- Holds the pin on which a compass needle turns, and keeps the middle of the card down.
- Datum: upper face of the card, on the compass axis, heights upward.
- Card: 0.5 mm thick, hole 4.8 mm. It is soft and must not be crushed.
- Brass floor under it: 2 mm thick, hole 3.1 mm, with a 90° countersink 4.2 mm across underneath. Nothing may stand proud of the underside, which rests on the desk.
- Pin: 1 mm across, 6.18 mm long, with its point 7.18 mm above the card. It must stand upright for good.
- The needle's cap hangs round the pin. Its underside is 4.05 mm above the card, its bore is 3.25 mm, and it tilts up to 7°.
- Nothing magnetic. 1,500 a year.

With the pin's length and point given, its lower end sits 1 mm above the card. A column 3.5 mm high therefore grips it over 2.5 mm and still ends 0.55 mm below the hanging cap. The column is 2.6 mm across, which leaves nearly 0.8 mm of wall round a 1.05 mm bore. Rather than ream so small a bore to a press fit, I leave room in it for retaining compound.

The floor is countersunk from below, so I rivet the post: a 3 mm shank is spread flush into the countersink. This asks for a brass that flows without cracking, C260, turned from rod. The shank starts 0.27 mm longer than the floor, enough to fill the countersink.

A 4.5 mm collar as high as the card is thick takes the riveting force straight to the floor. The 6.5 mm foot above it only laps the card's edge by 0.85 mm. The post is blackened, with the fits masked.

CAD program (CadQuery, mm):

```python
"""Pivot post. Its foot holds the card down; its shank is riveted flush into the floor"""

import cadquery as cq

FLOOR_T = 2
CARD_T = 0.5
POST_COLLAR = 4.5
POST_SHANK = 3
POST_HEAD = 4.2
POST_FOOT, POST_D, POST_H = (6.5, 0.6), 2.6, 3.5
PIN_SUNK = 2.5
PIN_SOCKET = 1.05  # too small to ream, so the pin is set with retaining compound
CARD_Z = FLOOR_T + CARD_T


def rivet_tail(r, head):
    """The length of shank that fills a 90 degree countersink."""
    return round((head - r) * (head**2 + head * r - 2 * r**2) / (3 * r**2), 2)


riveted = True

r, head = POST_SHANK / 2, POST_HEAD / 2
shank = CARD_Z + (0 if riveted else rivet_tail(r, head))
post = (
    cq.Workplane("XY")
    .circle(POST_FOOT[0] / 2)
    .extrude(POST_FOOT[1])
    .union(cq.Workplane("XY").circle(POST_D / 2).extrude(POST_H))
    .union(cq.Workplane("XY").circle(POST_COLLAR / 2).extrude(-CARD_T))
    .union(cq.Workplane("XY").circle(r).extrude(-shank))
)
if riveted:
    cone = cq.Solid.makeCone(head, r, head - r, pnt=cq.Vector(0, 0, -CARD_Z))
    post = post.union(cq.Workplane(obj=cone))
post = post.faces(">Z").workplane(origin=(0, 0, POST_H)).hole(PIN_SOCKET, PIN_SUNK)

result = post
```
